- A wall on a sheet-steel tray. It shuts the open side of a transformer box toward a compressor and helps to carry the cabinet's hood.
- Datum: X from the box's open edge toward the compressor, Y from the box's front, Z from the tray's top.
- The tray is solid up to X 16; beyond that it is cut away. At Y 252 stands the front wall of a second box.
- A rib of the hood runs along Y at X 10.5, with its underside at Z 147. With 34 kg on the hood, up to 335 N may come down here.
- The transformers are cooled only by rising air, part of which has to pass this wall.
- Mains voltage behind it: no finger may get through.
- 1,500 a year, in rooms of 10 to 38 °C.

This wall is also a post, so I fold it as a channel: a web with a 14 mm flange at the foot and another at the top, both toward the compressor. The lower one lies on the strip of tray that is left and is spot welded there; the upper one lies under the hood's rib. The web is 249 long, which leaves 3 mm to the second box.

Air enters through a lower row of 13 slots and leaves through an upper row. Each slot is 4 mm wide, too narrow for a finger, and 45 high.

Steel of 1 mm is enough. Between the slots 197 mm of web remain, and the rib presses 9 mm off its middle: 335 × 9 / (197 × 1² / 6) = 92 MPa, against at least 140 for DC01. The blank is cut by laser, so the slots need no punch, and the wall is powder coated with the tray.

The part in FreeCAD (millimetres):

```python
"""Partition. A channel on the tray that shuts the supply box toward the pump and carries a rib of the hood.
X 0 is the web's face toward the box, at X 1 from the brief's datum; Y counts from the cabinet's middle, so the box's front is at Y -232."""

import FreeCAD as App
import Part
from FreeCAD import Vector
import math

Y = Vector(0, 1, 0)
THIN = 1
BOX_H = 146
CONTROL_BOX, SUPPLY_BOX = (-110, 231, 20), (-231, -111, -232)  # left, right, front
BOX_VENT, VENT_ROWS, PARTITION_FLANGE = (4, 45, 14), (40, 105), 14  # slots: width, height, pitch; air enters by the lower row and leaves by the upper


def row(middle, pitch, count):
    return [middle + (k - (count - 1) / 2) * pitch for k in range(count)]


def strip(flange, height, t, y):
    """The section of a strip bent to a channel; the inside radius is one thickness."""
    bend = 2 * t  # outside radius, and the distance of its centre from the outside faces
    outer = bend - bend * math.sqrt(0.5)
    inner = bend - t * math.sqrt(0.5)

    def line(x0, z0, x1, z1):
        return Part.LineSegment(Vector(x0, y, z0), Vector(x1, y, z1)).toShape()

    def arc(x0, z0, xm, zm, x1, z1):
        return Part.Arc(Vector(x0, y, z0), Vector(xm, y, zm), Vector(x1, y, z1)).toShape()

    return Part.Face(Part.Wire([
        line(flange, 0, bend, 0),
        arc(bend, 0, outer, outer, 0, bend),
        line(0, bend, 0, height - bend),
        arc(0, height - bend, outer, height - outer, bend, height),
        line(bend, height, flange, height),
        line(flange, height, flange, height - t),
        line(flange, height - t, bend, height - t),
        arc(bend, height - t, inner, height - inner, t, height - bend),
        line(t, height - bend, t, bend),
        arc(t, bend, inner, inner, bend, t),
        line(bend, t, flange, t),
        line(flange, t, flange, 0),
    ]))


def box_vents(y0, y1):
    """Slots in a box's side, too narrow for a finger."""
    wide, high, pitch = BOX_VENT
    slot = Part.makeBox(THIN, wide, high, Vector(0, -wide / 2, -high / 2))
    corners = [e for e in slot.Edges if abs(e.Length - THIN) < 1e-6]
    slot = slot.makeFillet(wide / 2 - 0.1, corners)
    return [slot.translated(Vector(0, y, z)) for z in VENT_ROWS for y in row((y0 + y1) / 2, pitch, (y1 - y0) // (pitch + wide))]


front, rear = SUPPLY_BOX[2], CONTROL_BOX[2] - 3
partition = strip(PARTITION_FLANGE, BOX_H + THIN, THIN, front).extrude(Y * (rear - front))
partition = partition.cut(box_vents(front, rear))

result = partition
Part.show(result)
```
